In a padlock, this disc passes the key's turn from the core to a cam. The top of the plate that retains it is the datum: 1.2 mm thick, with an 11 mm hole whose quadrant x < −2.45, y < −2.45 is filled by a stop tab. Above the plate is a 13 mm bore, and the cam's end lies at z = 1.3; below, the core ends at z = −2.8. Two 2 mm pins at (0, ±3.5) must be held by knurls 2.08 mm across and 1.9 mm long, one from z = 1.3 down to −0.6, the other from there to −2.5. A 3 mm screw at (2.1, 0.6) must pass freely. From this position the disc turns 90° anticlockwise, seen from above, and must stop against the tab at both ends, with 1 N m on the key. Salt air reaches it. Yearly number: 20,000.

The pins' knurls need a metal that they can bite into and that doesn't rust, so the disc is turned from brass C360; its flat is then milled and its holes drilled in a jig.

A 12.9 mm flange, 1.3 mm thick, runs in the bore and overlaps the plate by 0.95 mm all round, so it can't drop out. The 10.6 mm hub passes through the plate's hole and ends 0.3 mm short of the core. Flange and hub together are 3.8 mm long, just enough for the two knurls at their different heights.

One flat on the hub, 2.4 mm from the axis, meets one flank of the tab at rest and the other after 90°. Its edge bears 4.7 mm from the axis, so 1 N m presses with about 210 N. The screw's hole is 3.4 mm wide and leaves 0.9 mm to the nearer pin.

The part in CadQuery (millimetres):

```python
"""Driver."""

import math

import cadquery as cq

HUB_D, HUB_H, HUB_FLAT, FLANGE_H = 10.6, 2.5, 2.4, 1.3
PRONG_D = 2
PRONG_PITCH = 7
PRONGS = [(0, -PRONG_PITCH / 2), (0, PRONG_PITCH / 2)]
SET_AT = (2.1, 0.6)
SET_CLEAR_D = 3.4
COLLAR_D = 12.9

# Carries the prongs; the flat of its hub meets the stop plate's tab at both ends of the turn
half_flat = math.sqrt((HUB_D / 2) ** 2 - HUB_FLAT**2)
hub = (
    cq.Workplane("XY")
    .moveTo(-HUB_FLAT, -half_flat)
    .threePointArc((HUB_D / 2, 0), (-HUB_FLAT, half_flat))
    .close()
    .extrude(-HUB_H)
)
collar = cq.Workplane("XY").circle(COLLAR_D / 2).extrude(FLANGE_H)

driver = (
    hub.union(collar)
    .faces(">Z")
    .workplane(origin=(0, 0, 0))
    .pushPoints(PRONGS)
    .hole(PRONG_D)
    .pushPoints([SET_AT])
    .hole(SET_CLEAR_D)
)

result = driver
```
